- This lid in the roof of a robotic mower covers the display and the height knob.
- Datum: x aft from the drive axle, z from the ground, in mm.
- The opening is 130 wide and starts at x -260, where the roof is at z 210.5. The roof rises to z 259 at x -46, where the hatch ends. It must lie flush.
- Two 6 mm hinge pins lie across the mower at x -242.2, z 198.1, from y ±23.5 to ±78.5. They are fixed in the hatch and turn in the shell.
- It opens 85° and then leans on the front edge of the opening.
- From x -165 aft, side ledges 9.6 below the roof carry it; their inner edges are at y ±58.
- A separate grip joins it at (-59, ±34). Magnets resist the pull there with about 9 N.
- Outdoors, 0 to 50 °C; 20,000 a year.

The hatch has to vanish into the roof, yet swing on pins that lie 16 mm beneath it. Its front edge therefore stops 5 mm short of the opening and dips into that gap as the rear rises. The sides keep 0.5 mm.

It is moulded in ASA, which stands the sun. The plate is 2.9 mm thick. Under it run six ribs, which reach 11.5 mm below the outer face, and two side rims, which reach 9.5 mm and rest on the ledges. Ribs and rims all end in eyes with 4 mm of wall round the pins, which thins to 3.1 mm at the lower rear, so each pin is held at four places. Two side cores in the mould form the holes.

When open, the hatch leans on one line close to the hinge, which lies at x -231.4 when it is shut. A cross rib about 2 mm thick between the innermost ribs backs the plate there: at the plate's underside it reaches from x -231.7 to -229.6. Set 9 mm further forward, close by the pins, its rear face would be at x -238.6 and miss the line by 7 mm. Two 3.6 mm pegs underneath locate the grip and give it something to be welded to.

CAD program (build123d, mm):

```python
"""Hatch."""

import math
from build123d import *

SKIN = 3  # wall of the outer panels
DRAFT = 0.012  # 0.7 degrees
ROOT_R = 0.8
SIDES = (-1, 1)  # left, right
BROW = (-390, 147.8, 181)  # front corner of the roof
RIDGE = (-46, 109, 259)
HATCH_FRONT = -260
HATCH_Y = 65
HATCH_GAP = 5
HATCH_CORNER = 4
HINGE_DEPTH = 16
HATCH_OPEN = 85
HINGE_PIN_D = 6
LEDGE_X = -165
HATCH_RIM = 9.5
HATCH_RIBS = (26, 40, 53)
RIB_DEPTH = 11.5


def pair(points):
    """Each point on the left and on the right."""
    return [(p[0], s * p[1], *p[2:]) for p in points for s in SIDES]


def polar(r, degrees, centre=(0, 0)):
    return centre[0] + r * math.cos(math.radians(degrees)), centre[1] + r * math.sin(math.radians(degrees))


def oblong(x0, x1, y0, y1):
    return [(x0, y0), (x1, y0), (x1, y1), (x0, y1)]


def outline(points, z, grow=0, r=0):
    """A polygon at height z, grown all round, with corners of radius r before growing."""
    corners = [Vector(x, y, z) for x, y in points]
    if sum(a.cross(b).Z for a, b in zip(corners, corners[1:] + corners[:1])) < 0:
        corners.reverse()
    bends = []
    for a, b, c in zip(corners[-1:] + corners[:-1], corners, corners[1:] + corners[:1]):
        u, v = (b - a).normalized(), (c - b).normalized()
        m, n = Vector(u.Y, -u.X), Vector(v.Y, -v.X)
        mitre, turn = (m + n) / (1 + m.dot(n)), math.copysign(r, u.cross(v).Z)
        centre = b - mitre * turn
        bends.append([centre + w * (turn + grow) for w in (m, mitre.normalized(), n)] if r else [b + mitre * grow])
    edges = []
    for bend, following in zip(bends, bends[1:] + bends[:1]):
        if r:
            edges.append(Edge.make_three_point_arc(*bend))
        edges.append(Edge.make_line(bend[-1], following[0]))
    return Wire(edges)


def prism(points, z0, z1, grow=0, slope=-DRAFT, r=0):
    """A drafted prism: the outline holds at z0, and grows by slope for each mm toward z1."""
    return Solid.make_loft([outline(points, z0, grow, r), outline(points, z1, grow + slope * abs(z1 - z0), r)], ruled=True)


def profile_face(profile, y=0):
    """An upright face through corners (x, z); a third number is that corner's radius."""
    face = Face(Wire.make_polygon([(x, y, z) for x, z, *_ in profile]))
    for x, z, r in (corner for corner in profile if len(corner) > 2):
        face = face.fillet_2d(r, [face.vertices().sort_by_distance((x, y, z))[0]])
    return face


def edges_on(shape, plane):
    """The edges that lie in a plane, or at a height."""
    plane = plane if isinstance(plane, Plane) else Plane.XY.offset(plane)
    return [edge for edge in shape.edges() if all(plane.contains(edge @ t, 0.001) for t in (0, 0.4, 1))]


def turned(profile, at=(0, 0)):
    """A profile of (r, z), revolved about the upright through at."""
    return Solid.revolve(profile_face(profile), 360, Axis.Z).moved(Location((at[0], at[1], 0)))


def post(at, z0, z1, d, slope=-DRAFT):
    """A round post or hole: d across at z0, with its draft toward z1."""
    return turned([(0, z0), (d / 2, z0), (d / 2 + slope * abs(z1 - z0), z1), (0, z1)], at)


def bore(at, z0, z1, d):
    return post(at, z0, z1, d, 0)


def facet(a, b, c, out):
    """The plane through three corners, its normal on the side of out."""
    normal = (Vector(b) - Vector(a)).cross(Vector(c) - Vector(a)).normalized()
    return Plane(a, z_dir=normal * math.copysign(1, normal.dot(Vector(out))))


def flip(point, side=-1):
    return point[0], side * point[1], point[2]


def facing(at, way, x_dir=None):
    """A place whose z axis points along way."""
    return Plane(at, x_dir=x_dir or ((0, 1, 0) if abs(way[0]) > 0.9 else (1, 0, 0)), z_dir=way).location


UP = (0, 0, 1)
ROOF = facet(BROW, flip(BROW), RIDGE, UP)


def height(plane, x, y=0):
    n, o = plane.z_dir, plane.origin
    return o.Z - (n.X * (x - o.X) + n.Y * (y - o.Y)) / n.Z


ROOF_WAY = (Vector(RIDGE[0], 0, RIDGE[2]) - Vector(BROW[0], 0, BROW[2])).normalized()
HINGE_BACK = HINGE_DEPTH * math.tan(math.radians(HATCH_OPEN / 2))  # the open hatch leans on the front edge of its opening
HINGE = Vector(HATCH_FRONT, 0, height(ROOF, HATCH_FRONT)) + ROOF_WAY * HINGE_BACK - ROOF.z_dir * HINGE_DEPTH


def slab(plane, top, bottom, plan):
    """The part of a plan's prism between two depths under a plane."""
    return prism(plan, 180, 280, slope=0).split(plane.offset(-top), Keep.BOTTOM).split(plane.offset(-bottom), Keep.TOP)


HATCH_HALF = HATCH_Y - 0.5
PIN_Y = HATCH_RIBS[0] - 2.5  # the inner end of a hinge pin
GRIP_PEGS = pair([(RIDGE[0] - 13, 34)])


def hatch_web(y0, y1, depth, *corners):
    """A web under the hatch, round the hinge; from the first of corners (x) to the last it has its depth."""
    r, under, rim, end = HINGE_PIN_D / 2 + 4, ROOF.offset(-2), ROOF.offset(-depth), corners[-1]
    with BuildSketch(Plane.XZ) as web:
        with BuildLine():
            nose, heel = (polar(r, a, (HINGE.X, HINGE.Z)) for a in (184, 290))
            Polyline(heel, *((x, height(rim, x)) for x in corners), (end + 0.5, height(under, end)), (nose[0] - 1.5, height(under, nose[0])), nose)
            RadiusArc(nose, heel, -r)
        make_face()
    return extrude(web.sketch, amount=HATCH_Y, both=True, mode=Mode.PRIVATE) & prism(oblong(HATCH_FRONT, 0, y0, y1), RIDGE[2], 185, slope=-0.009)


front, side = HATCH_FRONT + HATCH_GAP, HATCH_HALF - 0.05
with BuildPart() as hatch:
    add(slab(ROOF, 0, SKIN - 0.1, oblong(front - 1, RIDGE[0], -HATCH_Y, HATCH_Y)) & prism(oblong(front, 0, -HATCH_HALF, HATCH_HALF), 180, 280, slope=0, r=HATCH_CORNER))
    for s in SIDES:  # the rim and the ribs: each ends in an eye on the hinge pin
        add([hatch_web(s * (side - 3.3), s * side, HATCH_RIM, LEDGE_X - 2, RIDGE[0] - 4), *(hatch_web(s * y - 1.45, s * y + 1.45, RIB_DEPTH, HINGE.X + 18, RIDGE[0] - 26) for y in HATCH_RIBS)])
    fillet([edge for edge in edges_on(hatch.part, ROOF.offset(0.1 - SKIN)) if edge.bounding_box().size.X > HATCH_Y and abs(edge.center().Y) < side - 1], ROOT_R)
    rib = prism(oblong(HINGE.X + 10, HINGE.X + 13, -HATCH_RIBS[0], HATCH_RIBS[0]), 262, 195, slope=-0.009)  # backs the line on which the open hatch leans
    add(rib.split(ROOF.offset(-1), Keep.BOTTOM).split(ROOF.offset(-HINGE_DEPTH), Keep.TOP))
    for s in SIDES:
        add(hatch_web(s * (side - 5.4), s * side, HATCH_RIM, HINGE.X + 17))
        add(bore((0, 0), PIN_Y, HATCH_Y, HINGE_PIN_D).moved(facing(HINGE, (0, s, 0))), mode=Mode.SUBTRACT)
    add([post(p, height(ROOF, p[0]) - 2, height(ROOF, p[0]) - 7, 3.6) for p in GRIP_PEGS])

result = hatch.part
```
